This cover closes the base of a desktop food printer and carries its controls; 300 are needed a year, and they meet sticky hands and wet cloths. From the middle of the front edge at table level (x right, y back, z up, mm), it screws with M3 to a floor tray 417.4 wide with its underside at z 8, at y 110, 370 and 510, z 22 on both sides, and to a bar behind the front at x 0 and ±186, z 14.7; a separate deck with its top at z 85 slides in from the rear, from y 545 to y 109.3, and posts sweep beside it out to x ±197.4. A panel rising at 40° from z 23 at the front takes a screen with a 104.2 x 60.2 face at x 146, 50 up the slope, a 19 mm button at x 42.5, 72 up, and a rocker for a 13.5 x 8.5 cut-out at x 42.5, 31 up, while a 24 mm memory card enters the right wall at y 34, z 34, parallel to the panel. Three things are welded on inside: a 2.28 mm ledge under the top from y 78 to 121, on which the deck's front edge lies; four M3 studs behind the panel that hold the screen, 113.6 x 71.6 apart about its centre; and an M4 earth stud on the left wall at y 175, z 56, because the base holds mains wiring.

Front lip, sloping panel, top and both side walls can come from one blank, so I laser-cut and bend 1.21 mm DC01, have the ledge and studs welded on, and powder-coat it with the studs masked, so that the earth lug meets bare metal. A mould would not pay at 300 a year. The inside bend radius equals the sheet's thickness.

The side walls fold down from the top and cover the ends of the slope with a 0.2 mm gap. The corners need no weld, and cut-outs at the top of the slope give the side bends room.

Behind y 109 the top is open right through to the rear, so the deck can slide in. The opening is 398 mm wide, which clears the posts by 1.6 mm a side and leaves an 11 mm margin to stiffen each wall. The button hole is 19.2 mm, and the card slot is 26 x 3 mm, tilted with the panel. All nine fixing holes are 3.4 mm, plain clearance for M3.

The part in FreeCAD (millimetres):

```python
"""Base shell."""

import math
import FreeCAD as App
import Part
from FreeCAD import Vector

FRONT = Vector(0, -1, 0)
BACK = Vector(0, 1, 0)
RIGHT = Vector(1, 0, 0)
SIDES = (-1, 1)
CLEAR = {2: 2.4, 3: 3.4, 4: 4.5, 5: 5.5}

BASE_W, BASE_D, DECK_Z, FOOT_H, LIP_Z, SLOPE = 420, 545, 85, 8, 23, 40
SHELL_T = 1.21
DECK_Y = (DECK_Z - LIP_Z) / math.tan(math.radians(SLOPE))
PANEL = App.Placement(Vector(0, 0, LIP_Z), App.Rotation(RIGHT, SLOPE))  # the sloping face: y runs up it
SCREEN_AT = (146, 50)
SCREEN_W = 105
SCREEN_H = 61
BUTTON_AT, JOG_AT = (42.5, 72), (42.5, 31)
BUTTON_D = 19
JOG_CUT = (13.5, 8.5)
CARD_Y = -17
CARD_Z = -12.2
CARD_SLOT = (26, 3)
SCREEN = PANEL * App.Placement(Vector(*SCREEN_AT, -SHELL_T), App.Rotation())
SEAM_Y = 109
DECK_SLOT_W = 16
FLOOR_T = 1.9
FLOOR_Z = FOOT_H + FLOOR_T
SILL = 9.525
LIP_SCREWS_X = (-186, 0, 186)
SILL_AT = (0, SHELL_T + SILL / 2, FLOOR_Z + SILL / 2)
SIDE_SCREWS_Y = (110, 370, 510)
SIDE_SCREWS_Z = 22
POST_X = 191


def drill(points, into, d, depth):
    """Cutters for like holes: their mouths, the way in, diameter and depth."""
    return [Part.makeCylinder(d / 2, depth + 1.1, p - into * 0.5, into) for p in points]


def rounded_box(length, width, height, r, corner):
    """A box with its upright edges rounded."""
    box = Part.makeBox(length, width, height, corner)
    return box.makeFillet(r, [e for e in box.Edges if e.BoundBox.ZLength > height / 2])


def bent(outside, axis, t, r):
    """The section of a bent sheet; its outside runs anticlockwise about axis through the corners given."""
    ways = [(b - a).normalize() for a, b in zip(outside, outside[1:])]
    normals = [axis.cross(w) for w in ways]
    inside = [p + (a + b) * (t / (1 + a.dot(b))) for p, a, b in zip(outside, normals[:1] + normals, normals + normals[-1:])]
    corners = outside + inside[::-1]
    bends = len(outside) - 2
    radii = [0] + [r + t] * bends + [0, 0] + [r] * bends + [0]
    edges, ends = [], []
    for i, (p, radius) in enumerate(zip(corners, radii)):
        if not radius:
            ends.append((p, p))
            continue
        u = (corners[i - 1] - p).normalize()
        v = (corners[(i + 1) % len(corners)] - p).normalize()
        half = u.getAngle(v) / 2
        reach = radius / math.tan(half)
        middle = p + (u + v).normalize() * (radius / math.sin(half) - radius)
        ends.append((p + u * reach, p + v * reach))
        edges.append(Part.Arc(p + u * reach, middle, p + v * reach).toShape())
    for (_, a), (b, _) in zip(ends, ends[1:] + ends[:1]):
        edges.append(Part.LineSegment(a, b).toShape())
    return Part.Face(Part.Wire(Part.sortEdges(edges)[0]))


t, bend, side = SHELL_T, 2 * SHELL_T, BASE_W / 2
start, wall_z = DECK_Y + bend * math.tan(math.radians(SLOPE / 2)), DECK_Z - bend - 1
wall_y = (wall_z - LIP_Z) / math.tan(math.radians(SLOPE))

half_w = side - t - 0.2
front = bent([Vector(-half_w, y, z) for y, z in ((BASE_D, DECK_Z), (DECK_Y, DECK_Z), (0, LIP_Z), (0, FOOT_H))], RIGHT, t, t)
front = front.extrude(RIGHT * (2 * half_w))
slope_end = math.hypot(DECK_Y, DECK_Z - LIP_Z) - 2.5
for s in SIDES:
    room = Part.makeBox(2 * bend, BASE_D, 2 * BASE_D, Vector(s * side - bend, slope_end, -BASE_D))
    front = front.cut(room.transformed(PANEL.toMatrix()))  # room for the side walls' bends

deck = bent([Vector(x, BASE_D, z) for x, z in ((side, FOOT_H), (side, DECK_Z), (-side, DECK_Z), (-side, FOOT_H))], FRONT, t, t)
deck = deck.extrude(FRONT * (BASE_D - start))

walls = []
for x in (side - t, -side):
    outline = [(0, FOOT_H), (BASE_D, FOOT_H), (BASE_D, wall_z), (wall_y, wall_z), (0, LIP_Z), (0, FOOT_H)]
    walls.append(Part.Face(Part.makePolygon([Vector(x, y, z) for y, z in outline])).extrude(RIGHT * t))

shell = front.fuse([deck] + walls).removeSplitter()

slot_w = 2 * POST_X + DECK_SLOT_W
cuts = [rounded_box(slot_w, BASE_D, 3 * t, 3, Vector(-slot_w / 2, SEAM_Y, DECK_Z - 2 * t))]

panel_cuts = [
    rounded_box(SCREEN_W, SCREEN_H, 3 * t, 1, Vector(SCREEN_AT[0] - SCREEN_W / 2, SCREEN_AT[1] - SCREEN_H / 2, -2 * t)),
    Part.makeCylinder(BUTTON_D / 2 + 0.1, 3 * t, Vector(*BUTTON_AT, -2 * t)),
    Part.makeBox(*JOG_CUT, 3 * t, Vector(JOG_AT[0] - JOG_CUT[0] / 2, JOG_AT[1] - JOG_CUT[1] / 2, -2 * t)),
]
cuts += [c.transformed(PANEL.toMatrix()) for c in panel_cuts]

card = Part.makeBox(4 * t, *CARD_SLOT, Vector(side - SCREEN_AT[0] - 2 * t, CARD_Y - CARD_SLOT[0] / 2, CARD_Z - CARD_SLOT[1] / 2))
cuts.append(card.transformed(SCREEN.toMatrix()))

cuts += drill([Vector(x, 0, SILL_AT[2]) for x in LIP_SCREWS_X], BACK, CLEAR[3], t)
for s in SIDES:
    cuts += drill([Vector(s * side, y, SIDE_SCREWS_Z) for y in SIDE_SCREWS_Y], Vector(-s, 0, 0), CLEAR[3], t)

result = shell.cut(cuts).removeSplitter()
Part.show(result)
```
